Between the breaker connectors of a 480 V panelboard, one insulating piece must keep phases apart: 25.4 mm through air, 50.8 mm over surfaces. Its datum is the top of the middle busbar (40 wide), halfway along a stack of 21 rows at 25 mm pitch. Seven middle-phase connectors, 28 x 15 at the foot, stand on this bar at y = 0, ±75, ±150 and ±225. In the other rows, 15 mm wide straps from the outer bars cross it with undersides at z = 16 and contact faces at z = 21, and need support under x = ±17.5. Screw heads 14 wide and 7.5 high stand on the bar at y = 200, 50, -100 and -250. Walls beside the bar fill x = 20.3 to 26.3, up to its top; the floor outside them lies at z = -10.5. Guard strips rest on the piece at z = 38, located by ribs 10.4 apart and 2 deep. Room across is ±38 mm up to z = 27, and narrows from there to ±31 mm at z = 38. Make 4,000 a year.

One moulding covers the whole stack, so no joint between pieces opens a path between phases. Glass-filled, flame-retardant PBT stays stiff beside warm copper.

A 2.5 mm plate lies on the bar and runs 12 mm past each end of the stack. Skirts 9.5 mm deep reach down outside the walls beside the bar and lengthen the way round its edges.

Neighbouring connectors are only 10 mm apart, so 22 fins, 2.4 mm thick at the foot, stand between and beyond the rows. They rise to z = 38, 17 mm over the contact faces, and run down outside the skirts. A 1.5 mm tongue on each fin locates the guard strips.

Windows of 31 x 16 mm let the middle connectors reach the bar. Hoods with 8 mm of room cover the four screw heads and pass under the straps. Pegs 3.4 mm thick rise to z = 16 under the straps' contact faces. The straps in turn hold the barrier down.

The part in CadQuery (millimetres):

```python
"""Phase barrier. A saddle over the middle bar, with a like trough for each connector. Its origin is on that bar, in the middle of the stack."""

import math
import cadquery as cq

DRAFT, RIB_DRAFT = 1, 0.5  # degrees
WALL = 2.5
WALL_R = 1.2
RIB_R = 0.6
POLE, ROWS, STACK_Y = 25, 21, 73
STACK_L = ROWS * POLE
ROW_Y = [STACK_Y + POLE * (ROWS // 2 - i) for i in range(ROWS)]  # phases A, B, C in turn from the top
MODULE_Y = ROW_Y[1::3]
BAR_W = 40
BAR_T = 10
BAR_Z = 19
BAR_PLAY = 0.3
BRACE_Y = ROW_Y[2::6]  # the middle bar is screwed down in every sixth row
LINK_RISE = 16
BAR_TOP = BAR_Z + BAR_T
FIN_X, FIN_Z, FIN_T, FIN_CORNER = 37, 67, 2.4, (7, 12)  # one fin between any two rows
FIN_TONGUE_H, FIN_TONGUE_LEAD_IN = 1.5, 0.4
SADDLE_LAP, BLOCK_WINDOW, HOOD_W, HOOD_H = 12, (31, 16), 16, 8  # the barrier runs on past the stack, and is hooded over the middle bar's screws
PROP_X, PROP_D = 17.5, 3.4  # under the connectors' pads
GUARD_RIB_X = (5.2, 6.6)
GUARD_PLAY = 0.2
MIDDLE_WALL = 6
BED_WALL = 2.2
SADDLE_SKIRT = 9.5


def symmetric(*half):
    """The corners of a polygon from its right half."""
    return [*half, *[(-x, z) for x, z in reversed(half)]]


def along_y(points, length):
    """Extrudes a section drawn in x and z, with its middle at y = 0."""
    return cq.Workplane("XZ", origin=(0, length / 2, 0)).polyline(points).close().extrude(length)


def span(size, middle=0):
    return middle - size / 2, middle + size / 2


def drafted(xs, ys, zs, draft=RIB_DRAFT, radius=0):
    """A block that has its full size at the first z and narrows toward the second; a radius rounds all edges but those at the first."""
    width, length, height = (abs(b - a) for a, b in (xs, ys, zs))
    lean = height * math.tan(math.radians(draft))
    block = (
        cq.Workplane()
        .wedge(width, height, length, lean, lean, width - lean, length - lean)
        .rotate((0, 0, 0), (1, 0, 0), math.copysign(90, zs[1] - zs[0]))
        .translate((sum(xs) / 2, sum(ys) / 2, sum(zs) / 2))
    )
    if radius:
        block = block.edges().filter(lambda e: abs(e.Center().z - zs[0]) > height / 4).fillet(radius)
    return block


def place(part, points):
    """Copies of a part at points in x and y."""
    shape = part.val()
    return cq.Workplane().pushPoints(points).eachpoint(lambda loc: shape.moved(loc))


def pair(xs):
    """A range of x and its mirror image."""
    return [xs, (-xs[1], -xs[0])]


BAR_SIDE = BAR_W / 2 + BAR_PLAY
SADDLE_X = span(BED_WALL, BAR_SIDE + MIDDLE_WALL + 0.4 + BED_WALL / 2)  # a skirt of the phase barrier


def fin():
    """A fin across the stack with its top corners cut off. A tongue on its top edge locates the touch guard."""
    height, tongue = FIN_Z - BAR_TOP, GUARD_RIB_X[0] - GUARD_PLAY
    profile = symmetric((FIN_X + 1, 0), (FIN_X + 1, height - FIN_CORNER[1]), (FIN_X - FIN_CORNER[0], height),
                        (tongue, height), (tongue - FIN_TONGUE_LEAD_IN, height + FIN_TONGUE_H))
    return drafted(span(2 * FIN_X), span(FIN_T), (0, height + FIN_TONGUE_H)).intersect(along_y(profile, 2 * FIN_T))


def skirt(length):
    """A drafted rib under the saddle, with a root radius along both long sides and its foot sunk into the wall."""
    half = BED_WALL / 2
    foot = half + RIB_R + 0.1
    tip = half - SADDLE_SKIRT * math.tan(math.radians(DRAFT))
    blade = along_y(symmetric((foot, RIB_R), (foot, 0), (half, 0), (tip, -SADDLE_SKIRT)), length)
    blade = blade.edges(cq.selectors.BoxSelector((-half - 0.1, -1, -0.1), (half + 0.1, 1, 0.1))).fillet(RIB_R)
    return blade.intersect(drafted(span(2 * foot + SADDLE_SKIRT), span(length), (RIB_R, -SADDLE_SKIRT), DRAFT))


HOOD_Y = [y - STACK_Y for y in BRACE_Y]
WINDOW_Y = [y - STACK_Y for y in MODULE_Y]
FIN_POINTS = [(0, POLE * (i - ROWS / 2)) for i in range(ROWS + 1)]


def is_fin_root(e):
    """The edges where a fin meets the saddle."""
    c = e.Center()
    return (
        0.1 < c.z < WALL + 0.1
        and abs(c.y) < STACK_L / 2 + FIN_T
        and abs(e.startPoint().y - e.endPoint().y) < 0.1
    )


def is_hood_root(e):
    """The edges where a hood meets the saddle and the fins, but not the hood's own long edges."""
    c = e.Center()
    dy = min(abs(c.y - y) for y in HOOD_Y)
    return (
        abs(c.x) < HOOD_W / 2 + WALL + 0.1
        and dy < POLE / 2
        and WALL - 0.1 < c.z < HOOD_H + WALL + 0.1
        and (dy > 1 or c.z < WALL + 0.1)
    )


def is_prop_root(e):
    c = e.Center()
    return abs(abs(c.x) - PROP_X) < 0.1 and abs(c.z - WALL) < 0.1


edge, length = SADDLE_X[1] + 0.8, STACK_L + 2 * SADDLE_LAP
barrier = (
    cq.Workplane()
    .box(2 * edge, length, WALL, centered=(True, True, False))
    .edges("|Y and >Z")
    .fillet(WALL_R)
)

hood = drafted(span(HOOD_W + 2 * WALL), span(POLE + 1), (WALL / 2, HOOD_H + WALL), DRAFT, WALL_R)
hood_room = drafted(span(HOOD_W), span(POLE - FIN_T - 0.2), (0, HOOD_H), DRAFT, WALL_R)
hood_points = [(0, y) for y in HOOD_Y]
barrier = barrier.union(place(fin(), FIN_POINTS)).union(place(hood, hood_points))
barrier = barrier.edges().filter(lambda e: is_fin_root(e) or is_hood_root(e)).fillet(RIB_R)

prop_h = LINK_RISE - WALL / 2
prop = cq.Workplane(obj=cq.Solid.makeCone(
    PROP_D / 2, PROP_D / 2 - prop_h * math.tan(math.radians(DRAFT)), prop_h, cq.Vector(0, 0, WALL / 2)
))
prop_points = [(x, y + dy) for y in WINDOW_Y for dy in (-POLE, POLE) for x in (-PROP_X, PROP_X)]
barrier = barrier.union(place(prop, prop_points))
barrier = barrier.edges().filter(is_prop_root).fillet(RIB_R)

window = (
    cq.Workplane(cq.Plane(origin=(0, 0, WALL), xDir=(1, 0, 0), normal=(0, 0, -1)))
    .placeSketch(cq.Sketch().rect(*BLOCK_WINDOW).vertices().fillet(RIB_R))
    .extrude(WALL, taper=DRAFT)
)
barrier = barrier.cut(place(window, [(0, y) for y in WINDOW_Y]))
barrier = barrier.cut(place(hood_room, hood_points))

barrier = barrier.union(place(skirt(length - 1), [(sum(xs) / 2, 0) for xs in pair(SADDLE_X)]))
for xs in pair((sum(SADDLE_X) / 2, FIN_X)):  # the fins run down outside both skirts
    barrier = barrier.union(place(drafted(xs, span(FIN_T), (0, RIB_R - SADDLE_SKIRT)), FIN_POINTS))

result = barrier
```
